This part is the plug face of a 230 V, 16 A inlet and holds its three pins. Datum: the cup's floor, z = 0, on the plug's axis, z outward, mm.

Plug face to IEC 60309-2, in blue: 43.5 outside, 37.9 bore, 37 deep from z 3.5, key 6 wide at 270°. Pins on a 17.5 circle: 5 mm at 30 and 150°, 7 mm at 270°. Their necks are 5.6 and 7.6, and their barrels, behind z 0, are 8.5 and 9.

The cup's floor is 2 thick with a 40 hole; keys 4 wide reach in to radius 18.3 at 30 and 150°. A foam ring, radius 20.5 to 24.5 and 3 thick, seals there and wants a third of squeeze. A retainer behind meets this part at z −7.5, with 2.9 screws at radius 16, at 90, 210 and 330°.

It sees 150 N either way, and rain. 40,000 a year.

Live pins need a flame-retardant insulator, and the standard's long round form suits moulding along its axis, so it is injection moulded in blue PA6 V0. Draft outside is only 0.5°, which takes the 43.5 mm to 42.9 mm at the mouth; more would leave the coupler loose.

A 52 mm collar spreads the load on the cup's floor. Its groove is 2 mm deep, so the 3 mm foam is squeezed by a third while the lands beside it seat hard. A 39.6 mm spigot centres the part, and two slots 4.4 mm wide fit the keys.

The pin holes are 0.08 mm smaller than the necks, so each neck presses in and seals. Behind them, seats 7.5 mm deep narrow from 0.25 to about 0.1 mm of play round the barrels, which keeps the pins straight. Three bosses of 6.2 mm take the retainer's screws.

The part in CadQuery (millimetres):

```python
"""Shroud."""

from math import cos, radians, sin, tan
import cadquery as cq

WALL = 2
DRAFT = 0.6
PILOT = 2.3
BOSS_D = 6.2
SHROUD_D, SHROUD_BORE, SHROUD_L, KEY_W = 43.5, 37.9, 37, 6
PIN_CIRCLE = 17.5
LIVE_D = 5
EARTH_D = 7
NECK_STEP, NECK_GRIP = 0.3, 0.08  # each pin's neck is pressed into the shroud's floor, and seals it
COLLAR_D = 52
COLLAR_T = 3.5
SEAL_IN = 20.5
SEAL_OUT = 24.5
SEAL_ROOM = 2
SPIGOT_D = 40
SEAT_L = 7.5
SEAT_WALL = 1.7
SEAT_PLAY = 0.25
LIVE_BARREL, EARTH_BARREL = 8.5, 9  # diameter
BREAK = 0.3
LEAD_IN = 0.5
POLES = [(30, LIVE_D, LIVE_BARREL), (150, LIVE_D, LIVE_BARREL),
         (270, EARTH_D, EARTH_BARREL)]  # place on the pin circle
RETAINER_SCREWS = (90, 210, 330)  # places on a circle of radius 16
PLAY = 0.3


def post(d, z0, z1, angle=DRAFT):
    """A round boss or core pin, d across at z0, narrowing toward z1."""
    return turned([(0, z0), (d / 2, z0), (d / 2 - abs(z1 - z0) * tan(radians(angle)), z1), (0, z1)])


def turned(profile):
    """A profile of (r, z) revolved about z."""
    return cq.Workplane("XZ").polyline(profile).close().revolve(360, (0, 0, 0), (0, 1, 0))


def polar(r, angle):
    """The point at radius r and an angle in degrees about z."""
    return (r * cos(radians(angle)), r * sin(radians(angle)), 0)


mouth = COLLAR_T + SHROUD_L
body = post(COLLAR_D, 0, COLLAR_T, 2).union(post(SHROUD_D, COLLAR_T, mouth, 0.5))
body = (
    body.edges("%CIRCLE")
    .edges(cq.selectors.BoxSelector((-COLLAR_D, -COLLAR_D, COLLAR_T - 0.1), (COLLAR_D, COLLAR_D, COLLAR_T + 0.1)))
    .fillet(1)
)
body = body.edges(">Z").fillet(0.4)
body = body.union(post(KEY_W, COLLAR_T - 1, mouth, 0.5).translate((0, -SHROUD_D / 2, 0)))
body = body.cut(post(2, mouth, mouth - 10).translate((0, -SHROUD_D / 2 - 0.2, 0)))
bore_r = SHROUD_BORE / 2
body = body.cut(
    turned([(0, COLLAR_T), (bore_r, COLLAR_T), (bore_r + 0.4, mouth - 2), (bore_r + 0.9, mouth), (0, mouth)])
)

# Groove of the foam ring, keyed spigot, pin seats and screw bosses behind the collar
body = body.cut(cq.Workplane("XY").circle(SEAL_OUT + PLAY).circle(SEAL_IN + 0.1).extrude(SEAL_ROOM))
spigot = cq.Workplane("XY").circle(SPIGOT_D / 2 - 0.2).circle(SPIGOT_D / 2 - 1.7).extrude(0.2 - WALL)
spigot_keys = cq.Workplane("XY").polarArray(SPIGOT_D / 2, 30, 120, 2).rect(5, 4.4).extrude(0.2 - WALL)
body = body.union(spigot.cut(spigot_keys))

for angle, d, barrel_d in POLES:
    place = polar(PIN_CIRCLE / 2, angle)
    r = d / 2 + NECK_STEP - NECK_GRIP / 2
    neck = turned([(0, 0), (r + BREAK, 0), (r, LEAD_IN), (r, COLLAR_T), (0, COLLAR_T)])
    body = (
        body.union(post(barrel_d + 2 * SEAT_WALL, 0, -SEAT_L).translate(place))
        .cut(post(barrel_d + SEAT_PLAY, -SEAT_L, 0).translate(place))
        .cut(neck.translate(place))
    )

for angle in RETAINER_SCREWS:
    place = polar(16, angle)
    body = body.union(post(BOSS_D, 0, -SEAT_L).translate(place)).cut(post(PILOT, -SEAT_L, 1.5).translate(place))

result = body
```
